The rubber-free link track of a 7 kg field robot is pulled by toothed discs, two to each drive hub. The track has hinge knuckles 4 mm in diameter at 8 mm pitch and windows 3 mm wide for the teeth, and one turn must move it by 144 mm. The hub offers a flat shoulder of 24 mm diameter with a 10 mm spigot standing at least 2 mm proud, and three M3 threads evenly spaced on an 18 mm circle. The motor can give 2.4 N m at stall, and one disc may have to take it all. Wet soil and grit get in. With four discs to a robot, 20 are wanted a year.

144 mm at 8 mm pitch is 18 teeth, with the hinge pins on a circle of 4 / sin 10° = 23.0 mm radius. The outline is flat, so the disc is laser-cut from 2 mm 304, which does not rust in wet soil, and tumbled to break the edges. In the 3 mm windows it has 0.5 mm each side.

The seats have 2.2 mm radius for knuckles of 2 mm. Flanks open at 20° so that links leave freely, and the tips stand only 1.2 mm beyond the pin circle. At stall the track pulls 2.4 / 0.023 = 104 N. One tooth, 3.4 mm thick at the pin circle, would carry it at 104 / (3.4 x 2) = 15 MPa in shear.

A 10.2 mm hole centres the disc on the spigot, and three 3.4 mm holes take the screws. Six 5.5 mm holes lie between shoulder and teeth.

The model, in build123d:

```python
"""Sprocket disc."""

import math
from build123d import *

SHEET = 2
M3_CLEAR = 3.4
LINK_PITCH = 8
TEETH = 18
TOOTH_TIP = 1.2
TOOTH_SEAT = 2.2
DISC_WINDOWS, DISC_WINDOW_D, DISC_WINDOW_PCD = 6, 5.5, 31
HUB_SPIGOT_D = 10
HUB_PCD = 18
SPROCKET_R = LINK_PITCH / 2 / math.sin(math.pi / TEETH)


def bolt_circle(d, angles, x=0, y=0):
    return [(x + d / 2 * math.cos(math.radians(a)), y + d / 2 * math.sin(math.radians(a))) for a in angles]


HUB_SCREWS = bolt_circle(HUB_PCD, (60, 180, 300))

with BuildPart() as disc:
    with BuildSketch():
        Circle(SPROCKET_R + TOOTH_TIP)
        with PolarLocations(SPROCKET_R, TEETH):
            Circle(TOOTH_SEAT, mode=Mode.SUBTRACT)
            flank = Vector(-TOOTH_SEAT, 0).rotate(Axis.Z, -70)  # the flanks leave the seat at 20 degrees
            mouth = flank + Vector(3, 0).rotate(Axis.Z, 20)
            Polygon(flank, (flank.X, -flank.Y), (mouth.X, -mouth.Y), mouth, align=None, mode=Mode.SUBTRACT)
        Circle(HUB_SPIGOT_D / 2 + 0.1, mode=Mode.SUBTRACT)
        with Locations(HUB_SCREWS):
            Circle(M3_CLEAR / 2, mode=Mode.SUBTRACT)
        with PolarLocations(DISC_WINDOW_PCD / 2, DISC_WINDOWS, 30):
            Circle(DISC_WINDOW_D / 2, mode=Mode.SUBTRACT)
    extrude(amount=SHEET)

result = disc.part
```
